Two infrared receivers, each 6 mm wide, 5 mm high and 4 mm deep, look forward out of a robot vacuum's bumper for the beams of its dock. Design the piece that holds them side by side and keeps light from steep angles off them. It is bonded to the back of a dark window, a surface of 170.1 mm radius about the robot's upright axis that leans inward by 2.5° toward the top and offers 46 × 18 mm; the receivers' wires leave to the rear. It rides on the bumper and takes its knocks. Yearly need: 60,000.

Black ABS is opaque, bonds well and moulds cheaply, so one injection moulding does the job. It is a block of 19 × 9.2 mm, about 12 mm deep, and its front is cut to the window's radius and lean so that no light creeps in between.

Each receiver slips from behind into a pocket 6.2 × 5.2 mm and 4 mm deep. It stops on a shoulder, because the tunnel ahead of it is only 5.6 × 4 mm. The pocket is a loose fit and open behind, so a dab of glue at the receiver's rear edge keeps it in when the bumper is knocked. The tunnel is about 8 mm long, so light from more than some 35° to the side (atan 5.6 / 8.1) can't reach the receiver directly.

The receivers sit 8 mm apart, which leaves a wall of 2.4 mm between the tunnels and keeps light in one from crossing to the other. Both tunnels look straight ahead and see the same angle, so the bearing has to come from the dock's separate beams.

CAD program (build123d, mm):

```python
"""Receiver hood."""

from math import radians, tan
from build123d import *

DRAFT = 0.6
WALL = 2.0
BODY_R = 175
LEAN = 2.5
RIM_Z = 19
TOP_Z = 77.5
FRONT_WINDOW = (42, 14, 57)  # width, height, middle
RECEIVER, RECEIVER_X, RECEIVER_Y = (6, 5, 4), 4, 158  # a pair of eyes, each in a tunnel of its own
ALONG_Y = Plane.XZ
CUT, KEEP = Mode.SUBTRACT, Mode.INTERSECT


def box(x0, x1, y0, y1, r=0):
    with BuildSketch() as s, Locations(((x0 + x1) / 2, (y0 + y1) / 2)):
        RectangleRounded(abs(x1 - x0), abs(y1 - y0), r) if r else Rectangle(abs(x1 - x0), abs(y1 - y0))
    return s.sketch


def polygon(*points):
    area = sum(a[0] * b[1] - a[1] * b[0] for a, b in zip(points, points[1:] + points[:1]))
    with BuildSketch() as s:
        Polygon(*(points if area > 0 else points[::-1]), align=None)
    return s.sketch


def prism(outline, start, end, draft=DRAFT, on=Plane.XY):
    """An outline drawn from start to end, narrowing by the draft on its way."""
    solids = []
    for face in outline.faces():
        solid = Solid.extrude(face.moved(Pos(0, 0, start)), (0, 0, end - start))
        if draft:
            walls = [f for f in solid.faces() if abs(f.normal_at().Z) < 0.5]
            solid = solid.draft(walls, Plane((0, 0, start), z_dir=(0, 0, end - start)), draft)
        solids.append(solid.moved(on.location))
    return Part(solids)


def pad(outline, start, end, draft=DRAFT, on=Plane.XY, mode=Mode.ADD):
    add(prism(outline, start, end, draft, on), mode=mode)


def pocket(outline, mouth, floor, draft=DRAFT, on=Plane.XY):
    pad(outline, mouth, floor, draft, on, CUT)


def turned(*profile, at=(0, 0), on=Plane.XY):
    """A profile of (radius, height) revolved about an upright through at."""
    solid = Solid.revolve(polygon(*profile).face().moved(Plane.XZ.location), 360, Axis.Z)
    return solid.moved(on.location * Pos(*at))


def skin_r(z):
    return BODY_R - (z - RIM_Z) * tan(radians(LEAN))


def skin(inset=0, z0=0, z1=TOP_Z):
    """The leaning side of the body, or what lies inset from it."""
    return turned((0, z0), (skin_r(z0) - inset, z0), (skin_r(z1) - inset, z1), (0, z1))


(width, height, depth), z = RECEIVER, FRONT_WINDOW[2]
with BuildPart() as p:
    pad(box(-9.5, 9.5, z - 4.6, z + 4.6, 1), -RECEIVER_Y, -172, on=ALONG_Y)
    add(skin(WALL + 1.2), mode=KEEP)
    for x in (-RECEIVER_X, RECEIVER_X):
        pocket(box(x - width / 2 - 0.1, x + width / 2 + 0.1, z - height / 2 - 0.1, z + height / 2 + 0.1), -RECEIVER_Y, -RECEIVER_Y - depth, on=ALONG_Y)
        pocket(box(x - width / 2 + 0.2, x + width / 2 - 0.2, z - height / 2 + 0.5, z + height / 2 - 0.5), -RECEIVER_Y - depth, -172, on=ALONG_Y)

result = p.part
```
